Around the 600 mm axial fan of an orchard sprayer, air must not slip back past the blade tips. This part is the duct wall there. Positions run rearward from the front face of the slot's rear wall, a 3 mm steel sheet with a 612.4 mm hole that carries the part: the rotor lies at 38 to 94 mm, an intake guard closes the duct at 118 mm, and six welded steel lugs at 10 to 16 mm hold an inner guard on a 576 mm screw circle. A plastic shell surrounds it with a bore of 616 mm at its narrowest. The fan turns at 3,000 rpm in wet, chemical air, and the machine jolts over roots; 200 a year.

The ring has to be close to the blades yet never touch them. An inside diameter of 608 mm leaves 4 mm at the tips, which covers the error of a rolled and welded ring and the play in the motor's bolt holes. Outside it measures 612 mm, which enters the sheet's hole with 0.2 mm all round and leaves 2 mm to the plastic shell.

A strip of S235, 2 mm thick, is laser cut, rolled and butt welded. For 200 a year this needs no tool beyond the rolls. Steel also lets the ring be welded straight to the steel wall, which holds it round at the front, and lets the six lugs be welded to the ring's inside.

It is 117 mm long. It starts flush with the wall's front face, covers the whole width of the rotor, and ends 1 mm short of the intake guard, so the guard does not press on it.

The weld and edges are dressed before the fan housing is powder coated.

The part in CadQuery (millimetres):

```python
"""Shroud."""

import cadquery as cq

SLOT_REAR = -790
ARCH_REAR = -905
FAN_PLATE_T = 3
FAN_D, TIP_GAP, SHROUD_T = 600, 4, 2
SHROUD_R = FAN_D / 2 + TIP_GAP + SHROUD_T
SHROUD_L = SLOT_REAR + FAN_PLATE_T - ARCH_REAR - 1

result = (
    cq.Workplane("XY")
    .circle(SHROUD_R)
    .circle(SHROUD_R - SHROUD_T)
    .extrude(SHROUD_L)
)
```
